- The part lies on a drone's top plate and keeps a strapped-down spare battery from sliding and chafing.
- Battery: 1.8 kg, 145 x 130 x 45 mm, its long side fore and aft.
- Datum: the plate's centre; x is to the side, y fore and aft.
- Strap slots in the plate run from x = ±59.25 to ±62.75. The two straps are 35 mm wide and 1.5 mm thick.
- Four countersunk screws, with heads 6.8 mm across, lie flush at (±52, ±30). They must stay within reach of a key.
- The plate has four weight-saving windows under the battery.
- Fore and aft there is free plate to y = ±90, where screw heads follow.
- Outdoor use in dry weather; 300 a year.

Grip is the whole task, so the pad is rubber, self-adhesive so that it stays on the plate. One millimetre would keep the battery off the edges of the windows, but it is too thin for the straps. The battery reaches x = ±65 and covers their slots, so the straps come out under its edges and, being 1.5 mm thick, would lift it 0.5 mm off such a pad, which then couldn't grip. So the pad is 2 mm thick. The second millimetre clears the straps by 0.5 mm and takes only 2 mm of their length.

It is 114 mm wide, which keeps it 2.25 mm inside the strap slots, and 140 mm long, nearly the battery's length. The corners have 8 mm radii, so that they don't peel.

The four screws lie close to the side edges. A round 8 mm hole over each would leave a strip only 1 mm wide outside it, which would tear. So each opening is a slot 8 mm wide that runs out through the edge. The top plate can then be unscrewed with the pad in place.

A laser cuts this flat outline from sheet without a die.

The model, in OpenSCAD:

```openscad
// Battery pad.

$fn = 96;

INNER_R = 60;
INNER_ANGLES = [30, 150, 210, 330];  // standoffs under the battery pad
PAD_SIZE = [114, 140, 2];  // thicker than the straps, which come out under the battery's edges
PAD_CORNER_R = 8;
PAD_NOTCH = 8;  // frees each countersunk screw

// The point at that radius and angle.
function polar(radius, angle) = radius * [cos(angle), sin(angle)];

INNER_STANDOFFS = [for (a = INNER_ANGLES) polar(INNER_R, a)];

module rounded_rectangle(size, r) {
    offset(r = r)
        square([size.x - 2 * r, size.y - 2 * r], center = true);
}

// A slot along x, centred, with its arcs' centres that far apart.
module slot(separation, height) {
    hull()
        for (side = [-1, 1])
            translate([side * separation / 2, 0])
                circle(d = height);
}

module pad() {
    linear_extrude(height = PAD_SIZE.z)
        difference() {
            rounded_rectangle(PAD_SIZE, PAD_CORNER_R);
            for (p = INNER_STANDOFFS)
                translate([p.x + sign(p.x) * PAD_NOTCH, p.y])
                    slot(2 * PAD_NOTCH, PAD_NOTCH);
        }
}

pad();
```
